Please design the bearing sleeve of a wheel's swing arm.

The sleeve turns on a fixed 12 mm pin between two steel faces 61.5 mm apart. Counting from the inner face, the arm itself is a 10 mm steel plate lying from 2 to 12 mm, and your sleeve has to stand square and rigid in it.

A bought bronze bush goes into each end: 12 mm bore, 16 outside, seat 10 mm deep, with a 2 mm flange that runs against the steel face. Leave 0.3 to 0.8 mm of end play in total.

The wheel's pull and weight put up to 750 N on the outer bush, 43 mm beyond the arm plate. The arm only rocks through 12°, in floor dust. Two wheels per vehicle make 100 sleeves a year.

A length of standard 25 x 5 mm tube in S235 needs only sawing and boring, and it welds straight into the arm plate.

Length first: 61.5 mm, less two 2 mm flanges and 0.5 mm of play, is 57 mm. The inner end is flush with the arm plate's inner side.

The tube's bore is 15 mm as bought. I bore it to 16 right through after welding. Welding distorts it, and boring in one setting brings both bush seats back into one line. That leaves 4.5 mm of wall.

The outer bush's load bends the sleeve where it leaves the arm plate: 750 × 43 = 32 N m, over 1,276 mm³, is 25 MPa. That is low for mild steel, even beside a weld. Pressure on the bush is 750 / (12 × 12) = 5 MPa, which suits bronze and slow rocking. The outside is coated with the arm.

The part in OpenSCAD (millimetres):

```openscad
// Pivot tube. z = 0 is its inner end, 2 mm out from the inner steel face.

$fn = 96;

BUSH_D = 16;
PIVOT_TUBE = [25, 57]; // diameter, length

eps = 0.01;

module ring(d, z0, z1, bore) {
    translate([0, 0, z0])
        difference() {
            cylinder(d = d, h = z1 - z0);
            translate([0, 0, -eps])
                cylinder(d = bore, h = z1 - z0 + 2 * eps);
        }
}

ring(PIVOT_TUBE[0], 0, PIVOT_TUBE[1], BUSH_D);
```
